Needed: 3,000 a year of the rigid core of a 125 mm suction cup. Silicone is moulded all round it, and a central aluminium stud carries it. Depths are from its upper face.

- Stud: 14.03 mm spigot, pressed in from above, with a 16.8 mm neck that seats on the upper face. A straight knurl lies 1.2 to 4.2 mm down.
- From 4.9 mm down, the stud's tubular tail is spread at 30° from the axis. Its outer edge ends 5.94 mm down, 15.2 mm across, and its inner edge 6.45 mm down.
- The spreading tool and a support for the disc come from below through a 20 mm opening in the rubber.
- Room inside the rubber: 94.5 mm across, 7.7 mm deep.
- Suction on the whole cup: 1,166 N, part of it pulling on the disc's outer edge through the rubber.
- The rubber must stay on if its bond starts to peel, and must not tear at the metal.
- The rubber skins above and below are only 1.2 and 1 mm, so thickness must be held closely.
- -30 to +180 °C.

The stud's joint sets the thickness. The seat takes 6 mm, with a lead-in above and a countersink from 4.9 mm down for the spread tail. A recess 1.7 mm deep below it gives the tool room and keeps the tail inside the disc. The total is 7.7 mm: 8 mm plate of 5052-H32, skimmed 0.3 mm underneath so that plate tolerance doesn't reach the rubber skins.

The blank is laser-cut to 94.5 mm; the underside, keys and seat are then turned in one chucking. 5052 is soft enough for the stud's knurl to bite.

Two undercuts hold the rubber if the bond peels. A groove round the side leaves a dovetail foot 3 mm high, which overhangs its neck by about 0.8 mm after rounding. The central recess widens upward at 35° from the axis. The foot's edge is rounded 1 mm and the other outer edges 0.4 mm, so that none of them cuts the rubber. The faces that meet the rubber are blasted and primed.

The model, in build123d:

```python
"""Backing disc. Rigid disc, keyed and primed for the silicone, that carries the load to the stud."""

from math import radians, tan
from build123d import *

DISC_D = 94.5
PLATE_T = 8  # stock plate; the upper face stays as rolled
SKIM = 0.3  # off the underside, so that the plate's tolerance does not reach the mould
DISC_EDGE_R = 0.4  # so that no edge tears the silicone
FOOT_H = 3  # dovetail foot round the rim, which keys the lip's root and the lower skin
FOOT_R = 1
FOOT_NECK_H = 0.6  # straight root of the dovetail
RECESS_D = 24  # dovetail recess, which keys the silicone round the mouth
KEY_ANGLE = 35  # of both dovetails, from the axis
KEY_R = 0.4
SEAT_D = 14  # bored H7
SEAT_L = 6  # upper face to the floor of the recess
SEAT_LEAD = 0.8
CONE_ANGLE = 30  # of the seat's lead-in and of the rivet's countersink, from the axis
RIVET_Z = -4.9  # +-0.05 on disc and stud; where the countersink begins
DISC_T = PLATE_T - SKIM
FOOT_NECK_D = DISC_D - 2 * (FOOT_H - FOOT_NECK_H) * tan(radians(KEY_ANGLE))
RECESS_H = DISC_T - SEAT_L
RECESS_FLOOR_D = RECESS_D + 2 * RECESS_H * tan(radians(KEY_ANGLE))
SEAT_LEAD_D = SEAT_D + 2 * SEAT_LEAD * tan(radians(CONE_ANGLE))
COUNTERSINK_D = SEAT_D + 2 * (SEAT_L + RIVET_Z) * tan(radians(CONE_ANGLE))


def corner(sketch, r, z):
    """The corner of a half section that lies nearest to (r, z)."""
    return sketch.vertices().sort_by_distance((r, z, 0))[0]


with BuildPart() as disc:
    # Plate with a dovetail foot and a dovetail recess underneath
    with BuildSketch(Plane.XZ) as section:
        Polygon(
            (0, 0),
            (0, -SEAT_L),
            (RECESS_FLOOR_D / 2, -SEAT_L),
            (RECESS_D / 2, -DISC_T),
            (DISC_D / 2, -DISC_T),
            (FOOT_NECK_D / 2, FOOT_H - FOOT_NECK_H - DISC_T),
            (FOOT_NECK_D / 2, FOOT_H - DISC_T),
            (DISC_D / 2, FOOT_H - DISC_T),
            (DISC_D / 2, 0),
            align=None,
        )
        fillet([corner(section, DISC_D / 2, z) for z in (0, FOOT_H - DISC_T)], DISC_EDGE_R)
        fillet(corner(section, DISC_D / 2, -DISC_T), FOOT_R)
        fillet([corner(section, RECESS_D / 2, -DISC_T), corner(section, RECESS_FLOOR_D / 2, -SEAT_L)], KEY_R)
    revolve(axis=Axis.Z)

    # Seat for the spigot, with a lead-in above and the rivet's countersink below
    with BuildSketch(Plane.XZ):
        Polygon(
            (0, 0),
            (0, -SEAT_L),
            (COUNTERSINK_D / 2, -SEAT_L),
            (SEAT_D / 2, RIVET_Z),
            (SEAT_D / 2, -SEAT_LEAD),
            (SEAT_LEAD_D / 2, 0),
            align=None,
        )
    revolve(axis=Axis.Z, mode=Mode.SUBTRACT)

result = disc.part
```
